If wind lifts a panel-cleaning robot, two nylon rollers under the panel's edge hold it down, and this part carries them on a steel hook. The hook is 5 mm thick with a 10.5 mm hole; from its face the panel's edge is 39 mm away, and the rollers should reach at least 25 mm beyond that edge. Each roller is 45 mm in diameter and 28 mm long with a 16.3 mm bore, and a separate cap with an 8.5 mm hole closes the row. Allow 450 N across the axle at the outer roller's middle, in rain and dust, for 600 robots a year.

Two rollers side by side need about 57 mm. Placed straight against the hook they would end only 18 mm under the panel. So the axle has a collar 14 mm long and 24 mm across, which moves them out to 71 mm: 32 mm under the edge.

It is turned from stainless 303 in two set-ups. The 16 mm pin leaves 0.3 mm of play in the rollers and 1.5 mm along them.

Where the pin leaves the collar, 450 N × 43 mm = 19 N m gives 48 MPa. At the hook the moment is 26 N m. There the wide collar bears on the hook's face, 12 mm from the axis, and the M10 stud takes about 2,100 N of pull. The stud is 20 mm long, enough for the hook and a lock nut.

The free end is tapped M8, 15 mm deep, for the cap's screw.

The model, in CadQuery:

```python
"""Roller axle."""

import cadquery as cq

HOOK_COLLAR = 14
HOOK_ROLLER_L = 28
ROLLER_PLAY = 0.5
AXLE_D = 16
THREAD_PITCH = {3: 0.5, 4: 0.7, 5: 0.8, 6: 1, 8: 1.25, 10: 1.5}

AXLE_END, AXLE_STUD = HOOK_COLLAR + 2 * HOOK_ROLLER_L + 3 * ROLLER_PLAY, 20

r = AXLE_D / 2
axle = (
    cq.Workplane("XY")
    .circle(12)
    .extrude(HOOK_COLLAR)
    .faces(">Z")
    .workplane()
    .circle(r)
    .extrude(AXLE_END - HOOK_COLLAR)
    .faces(">Z")
    .edges()
    .chamfer(0.5)
    .faces("<Z")
    .workplane()
    .circle(5)
    .extrude(AXLE_STUD)
    .faces("<Z")
    .edges()
    .chamfer(1)
)

# Under a blind thread the tap drill goes three pitches deeper.
d, depth = 8, 15
axle = (
    axle.faces(">Z")
    .workplane()
    .cboreHole(d - THREAD_PITCH[d], d, depth, depth + 3 * THREAD_PITCH[d])
)

result = axle
```
